- This lead screw moves the saddle of a horizontal boring mill along its bed. 20 mills are built a year.
- Datum: the inner face of its thrust bearings; distances run toward the column.
- Two 30306 taper roller bearings, bore 30 mm, lie between -50 and 0. A lock nut M30x1.5, 12 mm wide, sits outside them.
- A seal for a 50 mm shaft lies at 72 to 80 mm.
- The saddle's bronze nut, Tr50x10 and 120 mm long, sweeps from 120 to 1,352 mm.
- A coupling with a 30 mm bore and a keyway for an 8 x 7 key starts at 2,970 mm. The driving shaft's end stands in it at 3,015.5. The screw must be free to grow there.
- The nut is in place first. The screw is pushed through it from the bearing end, coupling end first.
- At overload the drive gives 98 N m, and the thrust is 2π x 98 x 0.39 / 0.01 = 24 kN either way. Top speed is 320 rpm.

The screw is held at one end and driven at the other, so all thrust goes into one bearing pair and heat can lengthen it freely.

- **Material:** C45, turned with a travelling steady; the journals are ground.
- **Thread:** Tr50x10 from 100 to 1,550 mm, beyond both ends of the nut's sweep. Its core is 39 mm. With the nut 1,232 mm out it would buckle at π² x 206,000 x 113,600 / 1,232² = 152 kN, against 24.
- **Shank:** 36 mm from the thread to the coupling. It is thinner than the core, so the nut passes over it at assembly.
- **Shoulder:** because the screw enters by that end, the bearing end can keep a solid 50 mm land. It backs the bearing, and the seal runs on it. A sharp edge at 0 would cut the seal's lip, as the seal comes on over the bearing end. So that edge has a smooth 20° lead-in, 5 mm long, down to 46.4 mm; the face that is left still backs the bearing.
- **Bearing end:** 30.015 mm, then M30x1.5. The relief behind the thread is the weakest section in tension: 24,000 / 603 = 40 N/mm².
- **Coupling end:** 29.97 mm, to slide in the 30 mm bore. It stops 1 mm from the driving shaft.

CAD program (OpenSCAD, mm):

```openscad
// W screw.

$fn = 96;

TIGHT = 0.015;  // a shaft's excess over a pressed hub or bearing: m5
JOURNAL = 30 + TIGHT;  // every hub and small bearing of the feed train
SLIDING_END = 30 - 2 * TIGHT;  // a shaft's end in its muff, where it is free to grow
KEY_W = 8;
KEY_TOP = 18;
BRACKET_Y = [-1040, -910];
LEAD_D = 50;
MUFF_Y = 2025;
MUFF_L = 90;
THRUST_L = 50;
THREAD_RUN_OUT = 16;
LEAD_ROOT = 39;
SEAL_LEAD_IN = [5, 20];  // length and angle of the land's lead-in for the shaft seal; smooth, without burrs

W_SEAL_Z = BRACKET_Y[1] - BRACKET_Y[0] - THRUST_L;  // flush with the bracket, so that no pocket holds chips
MUFF_KEY = MUFF_Y - MUFF_L / 4;
MUFF_SHOULDER = MUFF_Y - MUFF_L / 2 - 2;
LOCK_THREAD = [-THRUST_L - 14, -THRUST_L - 1];  // M30x1.5
W_LAND = W_SEAL_Z + 4;  // the W screw enters its nut with the other end, so its shoulder is solid
THREAD = [W_LAND + THREAD_RUN_OUT, 1550];

start = BRACKET_Y[0] + THRUST_L;

// Steps of [diameter, up to z] from z = start, with a chamfer on both ends.
module turned(start, steps, edge) {
    n = len(steps);
    first = steps[0][0] / 2;
    last = steps[n - 1][0] / 2;
    end = steps[n - 1][1];
    rotate_extrude()
        polygon([
            [0, start],
            [first - edge, start],
            [first, start + edge],
            for (i = [0 : n - 2]) each [
                [steps[i][0] / 2, steps[i][1]],
                [steps[i + 1][0] / 2, steps[i][1]]
            ],
            [last, end - edge],
            [last - edge, end],
            [0, end]
        ]);
}

// The seat of a DIN 6885 key 8 x 7 x 25 in a 30 shaft, with its middle at z.
module key_seat(z, width = KEY_W - TIGHT) {
    radius = width / 2 - 0.01;
    translate([KEY_TOP - 7, 0, z])
        rotate([90, 0, 90])
            linear_extrude(7)
                offset(r = radius)
                    square([width - 2 * radius, 25 - 2 * radius], center = true);
}

// What the lead-in takes off the land's edge at z = 0; it reaches 1 past both ends of the cone.
module seal_lead_in() {
    slope = tan(SEAL_LEAD_IN[1]);
    rotate_extrude()
        polygon([
            [LEAD_D / 2 - (SEAL_LEAD_IN[0] + 1) * slope, -1],
            [LEAD_D, -1],
            [LEAD_D / 2 + slope, SEAL_LEAD_IN[0] + 1]
        ]);
}

difference() {
    turned(LOCK_THREAD[0], [
        // the lock nut's thread, the relief and the journal
        [30, LOCK_THREAD[1]],
        [27.7, LOCK_THREAD[1] + 3],
        [JOURNAL, 0],
        [LEAD_D, W_LAND],
        [LEAD_ROOT, THREAD[0]],
        [LEAD_D, THREAD[1]],
        [36, MUFF_SHOULDER - start],
        [SLIDING_END, MUFF_Y - 0.5 - start]
    ], edge = 1);
    key_seat(MUFF_KEY - start);
    seal_lead_in();
}
```
